- Holds two small radios above the electronics of a drone. One is needed per aircraft, 50 a year.
- Datum: aircraft centre line; x to the right, y forward from the tail.
- It rests on two 8 mm bars at x = ±51, tapped M3 at y = 274 and 302. Plates beside the bars leave 110 mm of width.
- Data radio: 46 x 30 x 11 mm, 38 g, centred at (-14, 288). Stop receiver: 20 x 30 x 8 mm, 8 g, centred at (28, 288). Each has two M3 threads underneath, 20 mm apart along y.
- Their leads come up from below, at (-27, 288) and (28, 288).
- It lifts off for access to the electronics.
- Touchdown shocks of about 8 g; damp air.

Two radios of 46 g together press with under 4 N even at 8 g, so stiffness is no problem and a flat plate is enough. I cut it by laser from 1.5 mm 6061-T6 sheet, deburr it and anodise it against damp.

It measures 109.8 x 44 mm, which just clears the side plates and covers both pairs of bar threads. Four 3.4 mm holes meet the bars. Four more let screws rise into the radios from underneath, so the radios are fitted on the bench and the shelf lifts off with them.

Two 10 mm holes pass the leads directly under each unit. A rounded window of 23 x 30 mm between the radios' screws takes out metal that carries nothing.

The model, in build123d:

```python
"""Radio shelf."""

from build123d import *

PLATE_T = 1.5
BAR = 8
BAR_X = 51
SIDE_X = BAR_X + BAR / 2
SHELF_Y = (266, 310)
SHELF_SCREWS_Y = (274, 302)
RADIO_AT = (-14, 288)
RECEIVER_AT = (28, 288)
UNIT_PITCH = 20  # of the screws under the small units
SHELF_PORTS = [(RADIO_AT[0] - 13, RADIO_AT[1]), RECEIVER_AT]
CLEAR = {2.5: 2.9, 3: 3.4, 4: 4.5}
SIDES = (1, -1)


def discs(d, points):
    return [Pos(*point) * Face(Wire.make_circle(d / 2)) for point in points]


def window(x, y, radius):
    """A rounded rectangle between the given limits."""
    with BuildSketch() as shape, Locations((sum(x) / 2, sum(y) / 2)):
        RectangleRounded(abs(x[1] - x[0]), abs(y[1] - y[0]), radius)
    return shape.sketch


SHELF_SCREWS = [(s * BAR_X, y) for y in SHELF_SCREWS_Y for s in SIDES]
UNIT_SCREWS = [(x, y + s * UNIT_PITCH / 2) for x, y in (RADIO_AT, RECEIVER_AT) for s in SIDES]

with BuildPart() as shelf:
    with BuildSketch():
        add(window((-SIDE_X + 0.1, SIDE_X - 0.1), SHELF_Y, 4))
        add([window((-6, 17), (SHELF_Y[0] + 7, SHELF_Y[1] - 7), 6), *discs(10, SHELF_PORTS), *discs(CLEAR[3], SHELF_SCREWS + UNIT_SCREWS)], mode=Mode.SUBTRACT)
    extrude(amount=PLATE_T)

result = shelf.part
```
